Inside the foot end of a therapy machine's base, a motor plate hangs by two sheet ears. Design the piece that carries one ear, on either side.

Datum is the ear's vertical M5 screw. The ear is 13 mm wide and lies on your upper face. The base is a 35 mm steel tube, bent in a horizontal arc of 152.5 mm centre radius. The arc's centre lies 71 mm toward the hip end and 88.5 mm inboard of the screw. Your upper face lies 2.5 mm above the tube's centre plane. You fix to the tube, and the base is powder-coated afterwards.

The screw brings up to 100 N vertically. There is no access for a nut. A plastic tray below leaves 22 mm along the machine and 7 mm under your upper face. Quantity: 4,000 a year.

With no way to hold a nut, the lug itself is tapped M5. A 5 mm plate gives the thread six turns, and puts the plate's middle on the tube's centre plane, where the weld gap is smallest.

The lug is a strip 16 mm wide. Its outer edge is cut to a radius of 135 mm, the inside of the tube's bend (152.5 − 17.5), so it sits against the tube along its whole width and finds its own angle in the jig. The screw is 26 mm from the weld. 100 N × 26 mm over 16 × 5² / 6 = 67 mm³ gives 39 MPa, well inside S235.

Laser cutting makes the curved edge as easily as a straight one. The hole is then drilled and tapped in a jig, and masked during coating. Turned over, the same piece serves the other side.

The model, in CadQuery:

```python
"""Base lug. About its screw; its outer edge lies inside the base tube's bend."""

import cadquery as cq

BASE_D = 35
BASE_Y = 152.5
TAIL_X, NOSE_X = -320, 322  # the tube's ends, and the centre of its bend
RAIL_LENGTH = 728
RAIL_END = TAIL_X + RAIL_LENGTH
PLATE_Y = 95
EAR_W = 13
REST_LUG_W, REST_LUG_T = 16, 5  # carry the cross plate's ears
EAR_X = RAIL_END - 15
EAR_Y = PLATE_Y - EAR_W / 2

bend = (
    cq.Workplane("XY")
    .moveTo(NOSE_X - EAR_X, -EAR_Y)
    .circle(BASE_Y - BASE_D / 2)
    .extrude(REST_LUG_T)
)

lug = (
    cq.Workplane("XY")
    .moveTo(0, -EAR_W / 2)
    .rect(REST_LUG_W, BASE_Y, centered=(True, False))
    .extrude(REST_LUG_T)
    .intersect(bend)
    .cut(cq.Workplane("XY").circle(5 / 2).extrude(REST_LUG_T))  # M5
)

result = lug
```
